- Holds a small gearmotor down in its open bed, and carries a circuit board above it, in the dry capsule of a camera boat.
- Datum: centre of the chassis' top face; x right as seen from the bow, y aft, z up.
- Gearmotor: 6 mm across, axis along x at y −1.9, z −6.4, body from x −17.8 to 3.2. Its bed is open above from x −12 to 3.5. Its leads leave it at x −17.8, fold back over its end and rise past the cover's left edge at x −15.2.
- At stall its pinion, at x 5.4, lifts with up to 3.7 N.
- Board: underside at z 4.8. Three 1.7 x 10 mm screws pass through board and cover into the chassis at (±15, 7) and (0, −16.2).
- Keep free: a cable opening, x ±7, y 3.4 to 12; and a radio module above z 1.5 from y 6 aft, between x −12 and 8.
- 50,000 a year.

Three screws already run from the board to the chassis, so the cover uses them too and needs none of its own. It is a 1.2 mm ABS plate with three posts, 3.6 mm high, that set the board at its level.

Two ribs, 1.1 mm thick, reach down into the bed at x −10 and 1.5. Their ends are hollowed to 6.15 mm to fit over the gearmotor. The pinion overhangs the right-hand rib, and the gearmotor's other end bears down on the end of the bed's floor at x −12, so that rib takes 3.7 x 17.4/13.5, about 4.8 N, which is little for ABS.

The plate ends at y 2.2, ahead of the cable opening. From there only two narrow arms run aft to the rear posts, outside the opening. At 1.2 mm thick, the left arm passes under the radio module's edge with 0.3 mm to spare.

Injection moulding suits it: posts draw upwards, ribs downwards, and there are no slides.

CAD program (build123d, mm):

```python
"""Gear cover. The origin is 2.7 mm (DECK_Z) below the brief's datum, so each z here is 2.7 more than in the brief."""

import math
from build123d import *

SEAM_Z = 30  # this program's origin above a table that the boat stands on
DRAFT, PIN_DRAFT = 1, 0.6
SEAT_PLAY = 0.15  # across a moulded seat for a part that is glued or shut in
M17 = dict(d=1.7, pilot=1.35, clear=1.9, boss=3.6, well=3.8)
RIB = 1.1
WINDOW_R = 13
DOME_LIFT = 2.5  # the camera's round window above that table
TILT_Z = WINDOW_R + DOME_LIFT - SEAM_Z  # the camera's tilt axis, through the window's centre
JOINT_Z = 1.5
MODULE = 0.5
PINION_TEETH = 12
WHEEL_TEETH = 32
PLATE_T = 1.2
DECK_Z = JOINT_Z + PLATE_T  # top of the chassis
CENTRES, MESH_ANGLE = MODULE * (PINION_TEETH + WHEEL_TEETH) / 2, 80  # from the camera's tilt axis to the gearmotor's: distance, and degrees above the horizontal
GEARMOTOR_Y = -CENTRES * math.cos(math.radians(MESH_ANGLE))
GEARMOTOR_Z = TILT_Z + CENTRES * math.sin(math.radians(MESH_ANGLE))
GEARMOTOR_X = 3.2
GEARMOTOR_D = 6
BED_X = (-12, GEARMOTOR_X + 0.3)
POSTS = [(-15, 7), (15, 7), (0, -16.2)]
COVER_X, COVER_Y, COVER_ARM, COVER_NOSE = 14.2, (-18.4, -6, 2.2), 3, 6
SADDLES_X = (-10, 1.5)
BOARD_Z = 7.5


def peg(x, y, z0, z1, d, draft=0):
    """A round boss or hole, d across at z0, that narrows by its draft toward z1."""
    at, h = Plane((x, y, z0), z_dir=(0, 0, z1 - z0)), abs(z1 - z0)
    return Solid.make_cone(d / 2, d / 2 - h * math.tan(math.radians(draft)), h, at) if draft else Solid.make_cylinder(d / 2, h, at)


def block(x0, x1, y0, y1, z0, z1, draft=0):
    """A rib or pocket, of these sizes at z0, that narrows by its draft toward z1."""
    lean = abs(z1 - z0) * math.tan(math.radians(draft))
    ends = [Wire.make_polygon([(x0 + k, y0 + k, z), (x1 - k, y0 + k, z), (x1 - k, y1 - k, z), (x0 + k, y1 - k, z)]) for k, z in ((0, z0), (lean, z1))]
    return Solid.make_loft(ends, ruled=True)


def roller(x0, x1, y, z, d):
    """A cylinder along x."""
    return Solid.make_cylinder(d / 2, x1 - x0, Plane((x0, y, z), z_dir=(1, 0, 0), x_dir=(0, 0, -1)))


(front, shoulder, bar), back, half = COVER_Y, POSTS[0][1], GEARMOTOR_D / 2 - 0.1
side = [(COVER_NOSE / 2, front), (COVER_X, shoulder), (COVER_X, back), (COVER_X - COVER_ARM, back), (COVER_X - COVER_ARM, bar)]
with BuildPart() as cover:
    with BuildSketch(Plane.XY.offset(DECK_Z)):
        Polygon(*side, *[(-x, y) for x, y in side[::-1]], align=None)
        with Locations(POSTS[:2]):
            Circle(M17["boss"] / 2 + 0.4)
    extrude(amount=PLATE_T)
    add([peg(x, y, DECK_Z + PLATE_T, BOARD_Z, M17["boss"] + 0.5, DRAFT) for x, y in POSTS])
    add([block(x - RIB / 2, x + RIB / 2, GEARMOTOR_Y - half, GEARMOTOR_Y + half, DECK_Z, GEARMOTOR_Z + 0.75 * half, PIN_DRAFT) for x in SADDLES_X])  # they hold the gearmotor down
    add(roller(*BED_X, GEARMOTOR_Y, GEARMOTOR_Z, GEARMOTOR_D + SEAT_PLAY), mode=Mode.SUBTRACT)
    add([peg(x, y, BOARD_Z, DECK_Z, M17["clear"] + 0.1, PIN_DRAFT) for x, y in POSTS], mode=Mode.SUBTRACT)

result = cover.part
```
